A switch's connectors look down into its cable bay. This piece closes the gap round them, so that hands and cables stay off the live board. x is from the middle, h is height over the board.

It drops into a groove 2.6 mm wide between two ribs, of which the front one rises to h -5.5. Side walls stand at x ±95.8, and slope inward below h -7.6. A cover then shuts it in at h 34.8. Through it pass:

- jack block, 66 x 27.4, x 23.7
- barrel socket, 9 x 11, x -36
- terminal plug, 10.6 x 11.4, x -23.8
- two cages, 14.5 x 9.45, x 68.8 and 86.2, from h 0.4, each with a 5 mm latch that flexes below it
- light guides, 3 mm square, 4.9 each side of a cage's middle, h 13.6
- 2.9 mm lamps, x -15.7, h 2.4 and 7.2
- 3.5 mm button, x -84.4, h 3.8

An earth strap 8 mm wide runs beneath at x -15, top face at h -10.5, in a notch 9 mm wide through both ribs. 20,000 a year.

The panel touches live circuitry, so I use PC-ABS V0. It is a flat plate 2 mm thick, which leaves 0.6 mm of play in the groove. All its windows run along the mould's pull, so two plain halves make it.

The plate is 190.4 mm wide and runs from h -7.3 to 34.3, just short of the side walls, their slopes and the cover. The connectors are soldered before the panel slips over them, so each window has 0.3 mm all round to allow for their positions. Under each cage the window is widened by a slot 6 mm across, which lets the latch flex. The lamp holes are 3.5 mm and the button's is 4.4.

At x -15 a tab 12 mm wide reaches down to h -10.2. It shuts the notch and stays 0.3 mm over the strap. Three small ribs stand on the face near the upper edge.

CAD program (OpenSCAD, mm):

```openscad
// Port panel. Seen from the cable bay; y is the height over the board.

$fn = 96;

WALL = 2.2;
GAP = 0.3;
LEDGE = 46.8;
CHEEK_X = 95.8;
PANEL_T = 2;
DECK_Y = 37;
EARTH_HOLE = [-15, 34];
JACK_X = 23.7;
JACK = [66, 32, 27.4];
CAGES_X = [68.8, 86.2];
CAGE_T = 0.25;
CAGE_IN = [14, 48.8, 8.95];  // SFP+ cage to SFF-8432
LATCH_WIDE = 5;
// the SFP+ host connector's card slot to SFF-8071, and its lower face over the board
SFP_SLOT = [9.4, 6, 1.3];
SLOT_Z = 2.75;
CARD_Z = 2.75;  // the middle of an SFP+ module's card over its underside, to SFF-8432
CAGE_LIFT = SLOT_Z + SFP_SLOT[2] / 2 - CARD_Z - CAGE_T;
PIPE = 3;
PIPE_X = 4.9;
PIPE_Z = 13.6;
DC_X = -36;
TERMINAL_X = -23.8;
TERMINAL_PITCH = 5.08;
LAMPS_X = -15.7;
LAMPS_Z = [2.4, 7.2];
RESET_X = -84.4;
RESET_Z = 3.8;
STRAP_T = 0.5;
STRAP_WIDE = 8;
EARTH_Y = 48;
LEDGE_IN = LEDGE - WALL;

high = LEDGE_IN - WALL - 0.8;

// x, low, wide, high
windows = [
    [JACK_X, 0, JACK[0], JACK[2]],
    [DC_X, 0, 9, 11],
    [TERMINAL_X, 0, 2 * TERMINAL_PITCH + 0.4, 11.4],
    for (x = CAGES_X) [x, CAGE_LIFT, CAGE_IN[0] + 2 * CAGE_T, CAGE_IN[2] + 2 * CAGE_T]
];

module outline() {
    translate([0, DECK_Y - LEDGE_IN + GAP + high / 2])
        square([2 * CHEEK_X - 1.2, high], center = true);
    translate([EARTH_HOLE[0], DECK_Y - EARTH_Y + STRAP_T + GAP + 10 / 2])
        square([STRAP_WIDE + 4, 10], center = true);  // shuts the earth strap's notch
}

module openings() {
    for (w = windows)
        translate([w[0], w[1] + w[3] / 2])
            square([w[2] + 2 * GAP, w[3] + 2 * GAP], center = true);

    for (x = CAGES_X) {
        translate([x, 0])
            square([LATCH_WIDE + 1, 3.6], center = true);
        for (s = [-1, 1])
            translate([x + s * PIPE_X, PIPE_Z])
                square(PIPE + 2 * GAP, center = true);
    }

    for (z = LAMPS_Z)
        translate([LAMPS_X, z])
            circle(r = 1.75);

    translate([RESET_X, RESET_Z])
        circle(r = 2.2);
}

module panel() {
    translate([0, 0, -PANEL_T])
        linear_extrude(height = PANEL_T)
            difference() {
                outline();
                openings();
            }

    for (x = [-69, -15, 72])
        translate([x, DECK_Y - 5.2, 0])
            linear_extrude(height = 1.5)
                square([1.2, 5], center = true);
}

panel();
```
